Where a signal lead enters a motor's cover, water must stay out (IP55). Design the seal round the lead. Datum: the flat pad on the cover, z outward, on the lead's axis. The lead is 6 mm in diameter; its sheath should end inside the seal, and four 0.9 mm cores in a row 3.9 mm wide carry on into the motor. The cover has a 6.8 mm hole, through a wall 3.5 mm thick. A gasket with the same hole lies on the pad, 0.8 mm thick when squeezed. A rigid clamp is screwed down over the seal. Its round room tapers from 9.2 mm at z = 0.8 to 8.6 mm at z = 7.6, where a roof closes it except for the lead's hole. Adhesive and oil may splash on it, and the cover reaches about 100 °C. Quantity: 50,000 a year.

Screwing the clamp down should do the sealing, so the bush is a taper larger than its room. It is 9.8 mm across at the foot, 0.3 mm oversize a side, and follows the room's slope. The clamp presses it inward onto the sheath.

Rubber changes shape but not volume. The bush is therefore 5.7 mm high in a room of 6.8 mm, and the last 1.1 mm takes most of what is squeezed out.

The upper bore is 6 mm, for the sheath. It steps down to 4.6 mm 1 mm above the foot, so the sheath meets a stop and only the cores go on. Below the foot a 6.8 mm neck goes through the gasket and 3.2 mm into the cover's hole, where its wall holds the cores 1.1 mm in from the metal. It ends 0.3 mm short of the hole's inner edge, so that edge must be deburred. Its tip is tapered to find the hole. Nitrile rubber stands oil; 100 °C is near its limit for long use. It is pressed in a mould parted at the foot, with pins for the two bores.

CAD program (OpenSCAD, mm):

```openscad
// Encoder cable bush. z = 0 is its foot, on the squeezed gasket, 0.8 above the cover's pad; z points outward.

$fn = 96;

GASKET_GAP = 0.8;
ENCODER_LEAD_D = 6;
BLOCK_H = 9.6;
BLOCK_ROOF = 2;
BUSH_D = [9.2, 8.6];  // its room, at the foot and the top
BUSH_SQUEEZE = 0.3;  // a side
BUSH_BULGE = 1.1;  // the room that the rubber gives way into
SHEATH_STOP = 1;
// the bush's neck lines the hole in the cover
ENCODER_WAY_D = 6.8;
BUSH_NECK_ID = 4.6;
BUSH_NECK_L = 3.2;

bore = ENCODER_LEAD_D / 2;
foot = BUSH_D[0] / 2 + BUSH_SQUEEZE;
room = BLOCK_H - BLOCK_ROOF - GASKET_GAP;
height = room - BUSH_BULGE;
top = foot - (BUSH_D[0] - BUSH_D[1]) / 2 * height / room;
way = BUSH_NECK_ID / 2;
neck = ENCODER_WAY_D / 2;
tip = -GASKET_GAP - BUSH_NECK_L;

rotate_extrude()
    polygon([
        [way, tip],
        [neck - 0.3, tip],
        [neck, tip + 0.6],
        [neck, 0],
        [foot, 0],
        [top, height],
        [bore, height],
        [bore, SHEATH_STOP],
        [way, SHEATH_STOP]
    ]);
```
